- Closes the service hatch at the back of a robot's elbow, where the forearm motor and the cable couplers are reached.
- Datum: middle of the hatch; x across, y up.
- Hatch: 108 × 151. Two round scallops at its top corners reach x = ±53 and y = 83.
- Threads in the housing: M4, 10 deep, at x = ±24, y = −85.5 and 82.5. No others can be added.
- A 1 mm rubber gasket lies between.
- The flat face round the hatch is 144 × 210, with rounded corners.
- Dust and coolant mist, IP54. The elbow swings past people, so no sharp edges.
- It's opened by college technicians with a hex key.
- 300 a year.

The four screws sit in two rows 168 mm apart, so nothing pulls the long sides down. A flat lid would bow there and let mist past the gasket. I make the cover a deep shell instead, 28 high with walls about 5.5 thick, which acts as a beam between the rows.

At 300 a year that's a sand casting in A356 with 2° of draft, and only its sealing face is milled. The outline is 126 × 195, set 2 mm below the hatch's middle. Its walls land 3.5 mm outside the hatch's sides and clear of the scallops. The outer edge is rounded at R23. Cutting alone would leave sharp edges: the rim of the sealing face, and the mouths of the four counterbores, which come out on that round with a lip of little over 50°. The elbow swings past people, so I bevel the rim by 0.5 mm and round the mouths at R0.5. That leaves the gasket a flat 5 mm wide along the sides.

Each screw has a boss that runs into the end wall, with a Ø8 counterbore down to 11 mm above the sealing face. An M4 × 20 then has about 8 mm of thread in the housing, and its head is out of the way.

The model, in build123d:

```python
"""Elbow cover.

The origin is the middle of the cover's sealing face, 2 mm below the hatch's middle; y is up and z points outward.
The heights in BACK_COVER_Z and BACK_COVER_SCREWS are measured from the elbow's axis, 159.5 mm below the hatch's middle.
"""

import math
from collections import namedtuple
from functools import cache
from build123d import *

ORIGIN = (0, 0)
LEAD = 0.5  # lead-in of bores and spigots
EDGE_BREAK, EDGE_RUN = 0.5, 0.3  # on cut edges that a hand meets, and how far the cutter's point passes them
NOTCH_W = 3.2
REAM_STOCK, REAM_RUN = 0.2, 1  # a dowel hole is drilled so much smaller and deeper
PITCH = {3: 0.5, 4: 0.7, 5: 0.8, 6: 1, 8: 1.25, 10: 1.5, 12: 1.75}
TAP_DRILL = {3: 2.5, 4: 3.3, 5: 4.2, 6: 5, 8: 6.8, 10: 8.5, 12: 10.2}
CLEARANCE = {3: 3.4, 4: 4.5, 5: 5.5, 6: 6.6, 8: 9, 10: 11}
BACK_COVER_W, BACK_COVER_Z, BACK_COVER_H, BACK_COVER_R = 126, (60, 255), 28, 25
BACK_COVER_SCREWS = [(y, z) for y in (-24, 24) for z in (74, 242)]


def way(axis):
    return spot(axis, ORIGIN, -1 if axis[0] == "-" else 1)


def spot(axis, at, along):
    k = "XYZ".index(axis[-1])
    return Vector(*at[:k], along, *at[k:])


def facing(axis, at, along):
    return Plane(spot(axis, at, along), x_dir=(0, 1, 0) if axis[-1] == "X" else (1, 0, 0), z_dir=way(axis))


def polar(r, angle, at=ORIGIN):
    return at[0] + r * math.cos(math.radians(angle)), at[1] + r * math.sin(math.radians(angle))


def outline(*corners):
    """A face through corners (u, v) or (u, v, radius)."""
    face = Face(Wire.make_polygon([(*c[:2], 0) for c in corners]))
    for u, v, *radius in corners:
        if radius and radius[0]:
            face = face.fillet_2d(radius[0], [face.vertices().sort_by_distance((u, v, 0))[0]])
    return face


def oblong(at, length, width, radius=0.0):
    return outline(*[(at[0] + a * length / 2, at[1] + b * width / 2, radius) for a, b in ((-1, -1), (1, -1), (1, 1), (-1, 1))])


def hull(a, ra, b, rb):
    """Two circles and their outer tangents."""
    heading = math.degrees(math.atan2(b[1] - a[1], b[0] - a[0]))
    spread = math.degrees(math.acos((ra - rb) / math.dist(a, b)))
    p = [polar(ra, heading + t, a) for t in (spread, 180, -spread)] + [polar(rb, heading + t, b) for t in (-spread, 0, spread)]
    return Face(Wire([Edge.make_three_point_arc(*p[:3]), Edge.make_line(p[2], p[3]), Edge.make_three_point_arc(*p[3:]), Edge.make_line(p[5], p[0])]))


def laid(axis, face, along):
    """A face drawn in (u, v), laid across the axis."""
    return face.moved(Location(spot(axis, ORIGIN, along)) * {"X": Plane.YZ, "Y": Plane.XZ, "Z": Plane.XY}[axis[-1]].location)


def prism(axis, face, start, end, draft=0.0):
    """An extrusion; with draft it narrows from start to end."""
    face, run = laid(axis, face, start), spot(axis, ORIGIN, end - start)
    if not draft:
        return Solid.extrude(face, run)
    return Solid.extrude_taper(face if face.normal_at().dot(run) > 0 else -face, run, draft)


def spun(profile, plane=Plane.XY):
    """A profile of (radius, height) turned about the plane's normal."""
    return Solid.revolve(laid("Y", outline(*profile), 0), 360, Axis.Z).moved(plane.location)


Seat = namedtuple("Seat", "name axis at d mouth floor cored fit lead", defaults=(0, False, (LEAD, 45)))  # round pocket; a fit has a lead-in: depth, angle
Land = namedtuple("Land", "name axis at length width mouth floor radius")  # flat face within a rounded rectangle
Drilled = namedtuple("Drilled", "name axis points d mouth depth sink", defaults=(0,))  # sink: countersink across
Sunk = namedtuple("Sunk", "name axis points d mouth depth")  # counterbore with a flat floor
Tapped = namedtuple("Tapped", "name axis points d mouth depth through", defaults=(0,))  # through: the drill's depth, where it passes a wall or stops short in it
Reamed = namedtuple("Reamed", "name axis points d mouth depth")  # H7
Notch = namedtuple("Notch", "name axis at angle inner outer mouth depth")  # a slot along a radius
Broken = namedtuple("Broken", "name axis at d mouth")  # the outer edge of a faced boss


def drill_depth(hole):
    """How deep a hole has its drill's full diameter."""
    if isinstance(hole, Reamed):
        return hole.depth + REAM_RUN
    return hole.through or hole.depth + 3 * PITCH[hole.d] if isinstance(hole, Tapped) else hole.depth


def drill_size(hole):
    return TAP_DRILL[hole.d] if isinstance(hole, Tapped) else round(hole.d - REAM_STOCK * isinstance(hole, Reamed), 2)


def notch_ends(f):
    return polar(f.inner + NOTCH_W / 2, f.angle, f.at), polar(f.outer + NOTCH_W, f.angle, f.at)


def swarf(f):
    """The solids that a feature takes away."""
    if isinstance(f, Land):
        return [prism(f.axis, oblong(f.at, f.length, f.width, f.radius), f.floor, f.mouth)]
    if isinstance(f, Notch):
        (inner, outer), up = notch_ends(f), sum(way(f.axis))
        return [prism(f.axis, hull(inner, NOTCH_W / 2, outer, NOTCH_W / 2), f.mouth - up * f.depth, f.mouth + up)]
    if isinstance(f, Broken):
        r = f.d / 2
        return [spun([(r - EDGE_BREAK, 0), (r + EDGE_RUN, -EDGE_BREAK - EDGE_RUN), (r + EDGE_BREAK + 2 * EDGE_RUN, 0)], facing(f.axis, f.at, f.mouth))]
    if isinstance(f, Seat):
        r, depth, (lead, angle) = f.d / 2, abs(f.mouth - f.floor), f.lead
        mouth = [(r, -lead), (r + lead * math.tan(math.radians(angle)), 0)] if f.fit else [(r, 0)]
        return [spun([(0, -depth), (r, -depth), *mouth, (0, 0)], facing(f.axis, f.at, f.mouth))]
    r, depth = f.d / 2, drill_depth(f)
    if isinstance(f, Sunk):
        return [spun([(0, -depth), (r, -depth), (r, 0), (0, 0)], facing(f.axis, at, f.mouth)) for at in f.points]
    if isinstance(f, Drilled):
        wall = [(r, -depth), (r, r - f.sink / 2), (f.sink / 2, 0)] if f.sink else [(r, -depth), (r, 0)]
    elif depth > f.depth:
        wall = [(drill_size(f) / 2, -depth), (drill_size(f) / 2, -f.depth), (r, -f.depth), (r, 0)]
    else:
        wall = [(r, -depth), (r, 0)]
    return [spun([(0, -depth - 0.6 * wall[0][0]), *wall, (0, 0)], facing(f.axis, at, f.mouth)) for at in f.points]


def machine(features):
    """Cuts the features into the part being built."""
    for feature in features:
        add(swarf(feature), mode=Mode.SUBTRACT)


BACK_COVER_MID, BACK_COVER_L = sum(BACK_COVER_Z) / 2, BACK_COVER_Z[1] - BACK_COVER_Z[0]
BACK_COVER_HOLES = [(y, z - BACK_COVER_MID) for y, z in BACK_COVER_SCREWS]
BACK_COVER_SEAT = 11
BACK_COVER_CUTS = dict(
    face=Land("sealing face", "-Z", ORIGIN, BACK_COVER_W + 4, BACK_COVER_L + 4, -2, 0, 0),
    screws=Drilled("screw holes", "-Z", BACK_COVER_HOLES, CLEARANCE[4], 0, BACK_COVER_SEAT + 1),
    heads=Sunk("screw heads", "+Z", BACK_COVER_HOLES, 8, BACK_COVER_H, BACK_COVER_H - BACK_COVER_SEAT),
)


@cache
def elbow_cover_skin():
    with BuildPart() as cover:
        with BuildSketch(Plane.XY.offset(-2)):
            RectangleRounded(BACK_COVER_W, BACK_COVER_L, BACK_COVER_R + 2)
        extrude(amount=BACK_COVER_H + 2, taper=2)
        fillet(cover.faces().sort_by(Axis.Z)[-1].edges(), BACK_COVER_R - 2)
    return cover.part


@cache
def elbow_cover_room():
    with BuildPart() as room:
        with BuildSketch(Plane.XY.offset(-2)):
            RectangleRounded(BACK_COVER_W - 11, BACK_COVER_L - 11, BACK_COVER_R - 3.5)
        extrude(amount=BACK_COVER_H - 3, taper=2)
        fillet(room.faces().sort_by(Axis.Z)[-1].edges(), BACK_COVER_R - 7)
        for u, v in BACK_COVER_HOLES:  # screw bosses
            add(prism("Z", hull((u, v), 8.5, (u, v + math.copysign(12, v)), 8.5), BACK_COVER_H, -3, 2), mode=Mode.SUBTRACT)
    return room.part


with BuildPart() as cover:
    add(elbow_cover_skin())
    add(elbow_cover_room(), mode=Mode.SUBTRACT)
    machine(BACK_COVER_CUTS.values())
    chamfer(cover.faces().sort_by(Axis.Z)[0].outer_wire().edges(), EDGE_BREAK)  # the sealing face's rim
    fillet(cover.edges().filter_by_position(Axis.Z, BACK_COVER_H - 4, BACK_COVER_H - 1), EDGE_BREAK)  # the counterbores' mouths, on the outer round

result = cover.part
```
